A bowl feeder drive stands on four rubber isolators and has to be bolted to tables whose holes we don't know in advance. This part ties one isolator to one table bolt.

Take the isolator's axis as the datum. Its lower face is a steel disc in rubber, 25 mm across, with an M6 thread 8 mm deep in the centre. The table bolt is M8 and may stand anywhere from 25 to 50 mm from that axis, in any direction. The part lies flat on the table under the isolator, and nothing may stick out below it.

Each foot carries about 60 N of weight and a small 100 Hz tremor. Dry workshop, some oil. We need 2,400 a year.

A flat strap that swivels round the isolator's screw reaches any direction, and a slot covers the distance. The slot is 9 mm wide and 42 mm long, so an M8 bolt fits from 22 to 55 mm from the axis.

I cut it from 4.76 mm S235 sheet by laser, which needs no die, then blacken it against rust. It is 25 mm wide, like the isolator, which leaves 8 mm of steel on each side of the slot and 8 mm at its end. Overall it is 80 mm long with round ends, so no corner sticks out as it swivels.

The screw hole is 6.6 mm, countersunk from below for an M6 head. The countersink takes 3.4 mm of the thickness, so the head lies flush and the strap sits flat. An M6 × 12 screw then reaches 7.2 mm into the isolator's 8 mm thread.

The part in CadQuery (millimetres):

```python
"""Foot strap. The origin is under the isolator; the slot takes an M8 bolt into the table."""

import cadquery as cq

CLEARANCE = {4: 4.5, 5: 5.5, 6: 6.6, 8: 9}
STRAP_L, STRAP_W, STRAP_T, SLOT_L, SLOT_W, SLOT_END = 80, 25, 4.76, 42, 9, 8
STRAP_HEAD_D = 2.24 * 6

strap = (
    cq.Workplane("XY")
    .pushPoints([((STRAP_L - STRAP_W) / 2, 0)])
    .slot2D(STRAP_L, STRAP_W)
    .pushPoints([(STRAP_L - STRAP_W / 2 - SLOT_END - SLOT_L / 2, 0)])
    .slot2D(SLOT_L, SLOT_W)
    .extrude(STRAP_T)
    .faces("<Z")
    .workplane(origin=(0, 0, 0))
    .cskHole(CLEARANCE[6], STRAP_HEAD_D, 90)
)

result = strap
```
